Three AAA cells sit in the back of a toy ball of 55 mm radius, and this part closes their bay. Datum: the ball's centre; y backwards, z up; mm.

- Opening: x ±27.2, z -26.4 to 10.4, with a round lobe round the screw at (30.5, -8). A ledge at 53.4 radius runs round it; round the screw it has a recess 6.7 across, with its floor at y 40.
- At x -27 there is a pocket under the shell's edge, 8.6 high, reaching 2.9 outwards.
- Screw: M2, head 3.8 across, neck 1.5 thick and 4.8 long under the head. Its thread enters a brass insert at y 36.7. It must stay with this part when undone.
- The cells' backs lie at y 39.2, within x ±24 and z -24 to 8. They must not rattle out of their contacts, even when 35 g of cells are thrown about in a courier's drop.
- It should follow the ball's surface.
- One for each toy, 100,000 a year.

One screw is enough if the other end hooks in. A tongue 8 mm wide and 1.15 mm thick reaches 2.3 mm under the shell's edge, and the door swings shut from there onto its ledge.

The plate is ABS, 1.55 mm thick between two spheres, so it lies flush with the ball. A gap of 0.2 mm all round lets it in.

The screw's head sits in a well with its seat at y 41.5, which puts the end of the neck at the insert. The hole is 1.7 mm: wider than the neck, but narrower than the M2 thread. The screw is turned through once at assembly, and afterwards hangs loose in the door without falling out.

Two upright ribs at x ±15, 0.7 mm thick at the tip, end 0.4 mm behind the cells. They span all three cells and stop them jumping, without pressing on them when the door is shut. Their draft brings them to 0.93 mm at the root, 60% of the plate, which is about the usual share behind a visible face. With 1.1 mm at the tip they would reach 1.3 mm at the root, 86%, and show outside as two sunken lines. The thin ribs are still stiff enough: at 100 times gravity, which I take for a drop in the box, 35 g of cells press on them with 34 N. Two ribs 11 mm high buckle at about 66 N, even if they are reckoned as 0.7 mm thick throughout and free at the tip.

The part in build123d (millimetres):

```python
"""Battery door."""

from functools import cache
from math import atan2, degrees, hypot
from build123d import *

DRAFT = 1
LONG_DRAFT = 0.6  # on deep walls and on faces that guide
WELL_D = 4.2
BALL_R = 55
CELL_D = 10.3
CELL_PITCH = 10.9
BAY_Z = -8
BAY_FLOOR = 28.9
CELL_Y = BAY_FLOOR + CELL_D / 2
DOOR_X = 27
DOOR_HALF = 18.2
DOOR_T = 1.6
DOOR_SCREW, DOOR_SEAT = (30.5, BAY_Z), 41.5
TONGUE_W, TONGUE_L = 8, 2.5
DOOR_HOLE_D = 1.7
EAR_D = 6.6


def bearing(a, b):
    return degrees(atan2(b[1] - a[1], b[0] - a[0]))


WAYS = {"X": ((0, 1, 0), (0, 0, 1), (1, 0, 0)), "Y": ((1, 0, 0), (0, 0, 1), (0, 1, 0)), "Z": ((1, 0, 0), (0, 1, 0), (0, 0, 1))}


def rect(u0, u1, v0, v1, r=0):
    with BuildSketch() as sketch:
        with Locations(((u0 + u1) / 2, (v0 + v1) / 2)):
            Rectangle(abs(u1 - u0), abs(v1 - v0))
        if r:
            fillet(sketch.vertices(), r)
    return sketch.face()


def centred(at, w, h, r=0):
    return rect(at[0] - w / 2, at[0] + w / 2, at[1] - h / 2, at[1] + h / 2, r)


def disc(d, at=(0, 0)):
    with BuildSketch() as sketch:
        with Locations(at):
            Circle(d / 2)
    return sketch.face()


def discs(d, places):
    return [disc(d, at) for at in places]


def slot(a, b, d):
    with BuildSketch() as sketch:
        with Locations(((a[0] + b[0]) / 2, (a[1] + b[1]) / 2)):
            SlotCenterToCenter(hypot(b[0] - a[0], b[1] - a[1]), d, rotation=bearing(a, b))
    return sketch.face()


def grown(face, by):
    return Face(face.outer_wire().offset_2d(by, Kind.INTERSECTION)) if by else face


def prism(face, axis, start, end, taper=DRAFT):
    """The sketch drawn along an axis; it narrows from start to end by the taper, and widens if that is negative."""
    u, v, w = map(Vector, WAYS[axis])
    plane = Plane(w * start, u, w if end > start else -w)
    solid = Solid.extrude(face if plane.y_dir.dot(v) > 0 else face.mirror(Plane.XZ), (0, 0, abs(end - start)))
    if taper:
        solid = solid.draft([f for f in solid.faces() if abs(f.normal_at().Z) < 0.5], Plane.XY, taper)
    return solid.moved(plane.location)


def pad(faces, axis, start, end, taper=DRAFT, within=None, outside=None, mode=Mode.ADD):
    """Extrudes one sketch or several on the part that is being built, trimmed to what lies within one body and outside another."""
    solids = [prism(face, axis, start, end, taper) for face in (faces if isinstance(faces, list) else [faces])]
    if within:
        solids = [s for solid in solids for s in (solid & within).solids()]
    if outside:
        solids = [s for solid in solids for s in (solid - outside).solids()]
    add(solids, mode=mode)


def pocket(faces, axis, start, end, taper=DRAFT, within=None, outside=None):
    pad(faces, axis, start, end, taper, within, outside, Mode.SUBTRACT)


def holes(d, places, axis, start, end):
    pocket(discs(d, places), axis, start, end, 0)


def ball(r, pole=(0, 1, 0), seam=(0, 0, -1), at=(0, 0, 0)):
    return Solid.make_sphere(r, Plane(at, seam, pole))


def back_ball(r):
    return ball(r, (0, 0, 1), (0, -1, 0))


def door_outline(grow=0):
    with BuildSketch() as sketch:
        add(centred((0, BAY_Z), 2 * DOOR_X, 2 * DOOR_HALF, 4))
        add(slot((DOOR_X - 5, BAY_Z), DOOR_SCREW, EAR_D + 0.4))
    return grown(sketch.face(), grow)


def tongue_outline(tip):
    return rect(tip, TONGUE_L - DOOR_X - 1, BAY_Z - TONGUE_W / 2, BAY_Z + TONGUE_W / 2)


@cache
def make_battery_door():
    inside = BALL_R - DOOR_T
    with BuildPart() as door:
        pad(door_outline(), "Y", 30, BALL_R + 1, 0, within=back_ball(BALL_R), outside=back_ball(inside + 0.05))
        pad(tongue_outline(0.1 - DOOR_X), "Y", 38, BALL_R, 0, within=back_ball(inside + 0.6), outside=back_ball(inside - 1))
        pad(tongue_outline(-DOOR_X - TONGUE_L), "Y", 38, BALL_R, 0, within=back_ball(inside - 0.15), outside=back_ball(inside - 1.3))
        pad([centred((x, BAY_Z), 0.7, 2 * CELL_PITCH + 4) for x in (-15, 15)], "Y", CELL_Y + CELL_D / 2 + 0.4, BALL_R, -LONG_DRAFT, within=back_ball(inside + 0.6))  # thin, so that they leave no sink marks outside
        pad(disc(EAR_D - 0.2, DOOR_SCREW), "Y", DOOR_SEAT - 1.5, BALL_R, -DRAFT, within=back_ball(inside + 0.6))
        pocket(disc(WELL_D, DOOR_SCREW), "Y", DOOR_SEAT, BALL_R, -DRAFT)
        holes(DOOR_HOLE_D, [DOOR_SCREW], "Y", DOOR_SEAT - 2, DOOR_SEAT)
    return door.part


result = make_battery_door()
```
